- In a two-finger claw, the driven crank moves one finger and turns this crank, which moves the other finger by the same angle.
- Datum: this crank's own axis; angles are from the line to its finger pivot.
- It turns on a fixed journal of 4.96 mm diameter and 2.75 mm height, between a shoulder and a washer.
- Finger pivot: a 4.00 mm sleeve, 29 mm from the axis, on which the crank must turn.
- Mating gear: module 1.5, 18 teeth on the full circle, 20° pressure angle, 2.5 mm thick, axis 27 mm away. It lies at 90° with the claw shut and at 170° with it open. Shut, it has a tooth gap on the line of centres.
- Load: 1.96 N·m, the drive's whole stall torque, if only this crank's finger is blocked; half of that in an even grip.
- One per claw, 2,000 a year.

Gear and lever are one flat piece. The blank is laser-cut from 2.5 mm 5052-H32, which leaves 0.25 mm of float on the 2.75 mm journal. Bore and eye are then reamed and the teeth milled, since these surfaces set how smoothly the claw moves.

The mesh only travels from 90° to 170°. Teeth are cut between 60° and 200°, seven of them, which leaves 30° at each end for neighbouring teeth to engage. The rest of the hub is a plain 12.5 mm radius. A tooth stands at 90°, to meet the mating gap.

At stall with only this finger blocked, the tooth force is 1.96/0.0135 = 145 N. With a form factor of 0.31, bending is 145/(2.5 × 1.5 × 0.31) = 125 MPa, about two thirds of the sheet's typical yield of 193 MPa.

The 5.00 mm bore has 0.04 mm of clearance and the 4.03 mm eye 0.03 mm. The arm is 8 mm wide, which leaves 2 mm round the eye. Two 2.7 mm holes flank the bore.

CAD program (OpenSCAD, mm):

```openscad
// Idler crank.

$fn = 180;

HORN_R = 7;
HORN_HOLES = [[HORN_R, 0], [-HORN_R, 0]];
MODULE = 1.5;
TEETH = 18;
BACKLASH = 0.25;
PRESSURE_ANGLE = 20;
GEAR_Y = MODULE * TEETH / 2;
TIP_R = GEAR_Y + 0.9 * MODULE;
ROOT_R = GEAR_Y - 2;
CRANK_DISC_R = 12.5;
IDLER_GAPS = [for (a = [60 : 360 / TEETH : 200]) a];
CRANK_L = 29;
CRANK_W = 8;
CRANK_T = 2.5;
SLEEVE_D = 4;
SLEEVE_FIT = 0.03;
SLEEVE_EYE = SLEEVE_D + SLEEVE_FIT;
BUSH_D = 5;

gaps = IDLER_GAPS;
centre_hole = BUSH_D;
screw_hole = 2.7; // M2.5 clearance
fillet_r = 2;
eps = 0.01;

function polar(r, angle) = [r * cos(angle), r * sin(angle)];

base_r = GEAR_Y * cos(PRESSURE_ANGLE);

// Involute angle at radius r, in degrees
function involute(r) =
    let (a = acos(base_r / r)) tan(a) * 180 / PI - a;

function flank(r) =
    polar(r, 90 / TEETH + BACKLASH / 4 / GEAR_Y * 180 / PI
             + involute(r) - involute(GEAR_Y));

// Centre of the circle through three points
function arc_centre(a, b, c) =
    let (u = b - a, v = c - a, uu = u * u, vv = v * v)
    a + [v[1] * uu - u[1] * vv, u[0] * vv - v[0] * uu] / (2 * cross(u, v));

// Points of the arc from a through b to c
function three_point_arc(a, b, c, n = 12) =
    let (
        m = arc_centre(a, b, c),
        start = atan2(a[1] - m[1], a[0] - m[0]),
        end = atan2(c[1] - m[1], c[0] - m[0])
    )
    [for (i = [0 : n]) m + polar(norm(a - m), start + (end - start) * i / n)];

// One gap of the cranks' involute teeth, on +x, with a full-radius root.
module tooth_gap() {
    foot = flank(base_r);
    middle = flank(GEAR_Y + 0.2);
    tip = flank(TIP_R + 0.1);
    root_r = foot[1];
    half = concat(
        [for (i = [0 : 12]) [ROOT_R + root_r, 0] + polar(root_r, 180 - 90 * i / 12)],
        three_point_arc(foot, middle, tip),
        [[TIP_R + 1, tip[1]]]
    );
    polygon(concat(
        half,
        [for (i = [len(half) - 1 : -1 : 1]) [half[i][0], -half[i][1]]]
    ));
}

module crank_blank(gaps) {
    // toothed sector
    polygon(concat(
        [[0, 0]],
        [for (a = [gaps[0] : 2 : gaps[len(gaps) - 1]]) polar(TIP_R, a)]
    ));
    // disc and arm, filleted where they meet
    offset(r = -fillet_r) offset(delta = fillet_r) {
        circle(CRANK_DISC_R);
        hull() {
            circle(d = CRANK_W);
            translate([CRANK_L, 0]) circle(d = CRANK_W);
        }
    }
}

module lever() {
    difference() {
        linear_extrude(CRANK_T)
            difference() {
                crank_blank(gaps);
                for (a = gaps) rotate(a) tooth_gap();
            }
        translate([0, 0, -eps]) {
            cylinder(d = centre_hole, h = CRANK_T + 2 * eps);
            for (p = HORN_HOLES)
                translate(p) cylinder(d = screw_hole, h = CRANK_T + 2 * eps);
            translate([CRANK_L, 0])
                cylinder(d = SLEEVE_EYE, h = CRANK_T + 2 * eps);
        }
    }
}

lever();
```
